A hopper of loose bottles opens at one side onto a sloping elevator belt. This part closes the hopper's wall on one side of the belt and keeps bottles on the belt as they climb out.

- Datum: the corner where the hopper wall's inner face meets the belt opening, at the foot of the wall.
- The wall runs 450 mm from there to the hopper's front wall, at right angles to the belt. The rim is 285 mm up.
- The elevator's side plate stands 1 mm inside the opening's edge. Its top edge passes through the datum's level and climbs away from the hopper at 42°.
- The head roller's axis is 342 mm out. Bottles need guiding to within 50 mm of it.
- Bottles only lean on the part; the filling load falls on the slopes below.
- Wiped down daily. 60 a year.

Wall and guide meet at the spot where every bottle passes, so I make them from one sheet with a single fold. That gives a smooth corner with no weld for bottles to catch on.

The wall leg is 450 mm long and 285 mm high, to meet the front wall and the rim. The guide leg reaches 305 mm out, 37 mm short of the head roller's axis. Its lower edge is cut at 42° and starts 12 mm out from the wall, which drops it about 11 mm below the side plate's top edge. The guide thus laps outside the plate and leaves no slot. At its far end 21 mm of height remains, of which the upper corner's radius takes 10 mm.

The sheet is 1.52 mm 304, laser-cut. It takes only leaning bottles, and it welds to the hopper's other sheets.

A hand wipes the guide's free end every day, and a square upper corner or edges as sharp as the laser leaves them could cut it. So I round that corner to 10 mm and have all free edges deburred after cutting. The guide keeps its full height to 47 mm from the head roller's axis, still within the 50 mm.

CAD program (build123d, mm):

```python
"""Front cheek."""

import math
from functools import cache
from build123d import *

SHEET = 1.52
Z = Vector(0, 0, 1)


def tan(angle):
    return math.tan(math.radians(angle))


SLOPE = 42
HOPPER_HALF, HOPPER_RIM, HOPPER_KNEE, HOPPER_RUN, NECK = (618, 656), 1040, 755, 450, 305


def outline(points, plane=Plane.XY):
    """A closed sketch through (u, v) points; a third number rounds that corner."""
    with BuildSketch(plane) as sketch:
        turn = sum(a[0] * b[1] - b[0] * a[1] for a, b in zip(points, [*points[1:], points[0]]))
        Polygon(*[tuple(point)[:2] for point in points[::1 if turn > 0 else -1]], align=None)
        for point in points:
            if len(point) > 2 and point[2]:
                fillet(sketch.vertices().sort_by_distance((point[0], point[1], 0))[0], point[2])
    return sketch.sketch


def folded(points, gauge, plane=Plane.XY):
    """The section of a folded sheet: one face runs through the points, the metal lies to their left, inside radii are one gauge."""
    path = [Vector(*point) for point in points]
    ways = [(b - a).normalized() for a, b in zip(path, path[1:])]
    near, far = [], []
    for point, before, after in zip(path, [ways[0], *ways], [*ways, ways[-1]]):
        other = point + Z.cross(before + after) * gauge / (1 + before.dot(after))
        turn = before.cross(after).Z
        radii = (0, 0) if abs(turn) < 1e-6 else (2 * gauge, gauge) if turn > 0 else (gauge, 2 * gauge)
        near.append((point.X, point.Y, radii[0]))
        far.append((other.X, other.Y, radii[1]))
    return outline(near + far[::-1], plane)


@cache
def make_front_cheek():
    """The left wall beside the elevator, folded on into the guide that runs up to its head.

    The origin lies on the floor under the hopper's middle, with z up; the datum corner is at (-618, -206, 755).
    """
    x, y = HOPPER_HALF
    gap = y - HOPPER_RUN
    with BuildPart() as cheek:
        extrude(folded([(-x, -y), (-x, -gap), (-x - NECK, -gap)], SHEET, Plane.XY.offset(HOPPER_KNEE)), HOPPER_RIM - HOPPER_KNEE)
        start = -x - 12
        extrude(outline([(start, HOPPER_KNEE), (-x - NECK, HOPPER_KNEE), (-x - NECK, HOPPER_KNEE + (NECK - 12) * tan(SLOPE))], Plane.XZ.offset(gap)), 5, both=True, mode=Mode.SUBTRACT)
        fillet(cheek.edges().filter_by(Axis.Y).sort_by_distance((-x - NECK, -gap, HOPPER_RIM))[0], 10)  # a hand wipes past this corner; all free edges are deburred
    return cheek.part


result = make_front_cheek()
```
